This part closes one end of a busbar clamp frame and carries the whole frame from a cabinet ledge. We need 30,000 a year.

Datum: its bearing face, at the midpoint between two studs.

- Studs: 71 mm above and below, 9 mm across their sleeves. Washers are 16 mm, nuts 13 mm across flats and socket-driven; tips stand 20 mm out.
- Plastic end block: 184 mm high, 35 mm wide, moulded to suit your part and letting it in 2 mm.
- Ledge: horizontal, 92 mm below datum. One M10 bolt with a 20 mm washer, 33 to 45 mm outward.

Weight is 150 N, acting 144 mm inward of the bearing face. In a fault, a 100 mm bar centred on the datum pushes outward with 3.3 kN, bearing at its upper and lower edges.

Room: 45 mm wide, 70 mm outward. It earths the frame, indoors.

Both loads bend this part, so it is a channel: 34 mm wide, 10 mm deep, in 2.66 mm S355, with a section modulus of 122 mm³. The fault gives 1,650 N × 21 mm = 35 N m, or 284 MPa. The weight still hangs then: its 150 N × 144 mm = 22 N m at the foot of the leg fades towards the upper stud, but adds 18 N m at the bar's lower edge. If the steel bears all 53 N m alone, that is 435 MPa against 355, so the flange edges yield. The whole section yields only at 82 N m, so the channel may stay slightly bent after a fault, but it holds. Flanges point outward, leaving the back flat for the block and room for a socket.

The lower end bends outward into the foot, so no joint lies in the weight's path. With the bolt 45 mm out, 150 N × 0.19 m = 28.5 N m on the 112 mm³ left beside the hole: 254 MPa against 355.

It is stamped straight, then bent to a 13 mm outer radius. The flanges are squeezed inside that bend, so they are allowed to bulge to 39 mm overall. Local stress there needs a load test.

The 29 x 11 mm oblong, centred 38 mm out, covers the bolt's range. Stud holes are 9.5 mm. Zinc plating keeps the earth path conductive.

The part in build123d (millimetres):

```python
"""Footed channel, drawn lying on its back: the origin is the datum, x points up the leg and z outward along the foot."""

from math import cos, radians, sin
from build123d import *

WIDTH = 184
SEAT = 2  # the channel's back beds this deep in the end block
SHEET, BEND_RADIUS = 2.66, 4
CHANNEL_WIDTH = 34
CHANNEL_DEPTH = SEAT + 8
LEG, FOOT, KNEE, THROAT = 178, 57, 13, 5
HEEL = -WIDTH / 2
FOOT_HOLE, FOOT_HOLE_AT = (29, 11), 38  # ISO 273 medium clearance for the cabinet's M10 bolt
BULGE_LEAN, BULGE_RADIUS, BULGE_ROOT, BULGE_TOP, UPSET = 30, 9.5, 15.8, 19.5, 1.25
STROKE = 12  # degrees between the leg and the bending die's stroke, along which the bulges run out
STUD_PITCH = 142
SLEEVE = 9
BORE = SLEEVE + 0.5


def at_studs():
    return GridLocations(STUD_PITCH, 0, 2, 1)


def knee_room(inset, past=0):
    """The footed channel filled in: along the leg (x), round the knee and up the foot (z), `past` beyond its ends."""
    top, lean, thickened = HEEL + LEG + past, radians(BULGE_LEAN), UPSET * inset
    root = BULGE_ROOT - thickened * cos(lean)
    with BuildPart() as room:
        with BuildSketch(Plane.XZ) as side:
            Polygon((HEEL + inset, inset), (top, inset), (top, FOOT + past), (HEEL + inset, FOOT + past), align=None)
            fillet(side.vertices().sort_by_distance((HEEL, 0))[0], KNEE - inset)
        extrude(amount=CHANNEL_WIDTH / 2 - inset, both=True)
        bends = room.edges().filter_by(Plane.XZ).filter_by(lambda e: e.center().X < top - 1 and e.center().Z < FOOT - 1)
        fillet(bends, BEND_RADIUS + SHEET - inset)
        with BuildSketch(Plane.XZ.offset(root)):  # a bulge in each flange
            with Locations(Location((HEEL + KNEE, KNEE), STROKE)):
                SlotCenterPoint((2 * KNEE, 0), (0, 0), 2 * (BULGE_RADIUS - thickened * sin(lean)))
        mirror(extrude(amount=BULGE_TOP - thickened - root, taper=90 - BULGE_LEAN), Plane.XZ)
    return room.part


with BuildPart() as channel:
    add(knee_room(0))
    add(knee_room(SHEET), mode=Mode.SUBTRACT)
    with BuildSketch(Plane.XZ):  # edge of the flanges
        with Locations((HEEL + CHANNEL_DEPTH, CHANNEL_DEPTH)):
            RectangleRounded(LEG, FOOT, THROAT, align=Align.MIN)
    extrude(amount=CHANNEL_WIDTH, both=True, mode=Mode.SUBTRACT)
    with at_studs():
        Hole(BORE / 2)
    with BuildSketch(Plane.YZ.offset(HEEL)):
        with Locations((0, FOOT_HOLE_AT)):
            SlotOverall(*FOOT_HOLE, rotation=90)
    extrude(amount=SHEET, mode=Mode.SUBTRACT)

result = channel.part
```
